Each side of a drone arm's aluminium nose needs a bearing for a hardened 4.48 mm steel pin. The nose has a 6 mm hole there, but only about 2 mm of wall before it opens into a passage full of leads. An aluminium cheek stands 0.55 mm off the nose's face, and the two must not rub as the arm folds. The pin reaches 2.5 mm past the cheek's face, with a 0.3 mm chamfer at its end. It presses sideways with up to 417 N in flight, when nothing turns; folding is by hand and nearly unloaded. Some grit and dew get in. Plan for 2,400 a year.

Two surfaces rub here, the pin and the cheek, and one flanged bush serves both. It is turned from phosphor bronze, which runs well on hardened steel with a little grease and doesn't rust.

The sleeve is 2 mm long, all that the wall allows. With the flange, about 2.1 mm of pin is in contact: 417 / (4.5 × 2.1) = 44 MPa, carried while standing still. The flange is 8 mm across and 0.5 mm thick, so it fills the gap to the cheek except for 0.05 mm and acts as the thrust washer. The outside is 6.03 mm for a press fit, with a 0.2 mm chamfer to start it. Pressing closes the bore, so it is made 4.53 mm to end near 4.5 mm.

The part in build123d (millimetres):

```python
"""Pivot bush."""

from build123d import *

EDGE = 0.3
PIVOT_D = 4.5
BUSH_D, BUSH_GRIP, BUSH_L, BUSH_FLANGE = 6, 0.03, 2, (8, 0.5)
BUSH_BORE = PIVOT_D + BUSH_GRIP  # pressing the bush in closes it to size
UP = (Align.CENTER, Align.CENTER, Align.MIN)
DOWN = (Align.CENTER, Align.CENTER, Align.MAX)

with BuildPart() as p:
    Cylinder(BUSH_FLANGE[0] / 2, BUSH_FLANGE[1], align=UP)
    Cylinder((BUSH_D + BUSH_GRIP) / 2, BUSH_L, align=DOWN)
    chamfer(p.edges().sort_by(Axis.Z)[0], 0.2)
    chamfer(p.edges().sort_by(Axis.Z)[-1], EDGE)
    Hole(BUSH_BORE / 2)

result = p.part
```
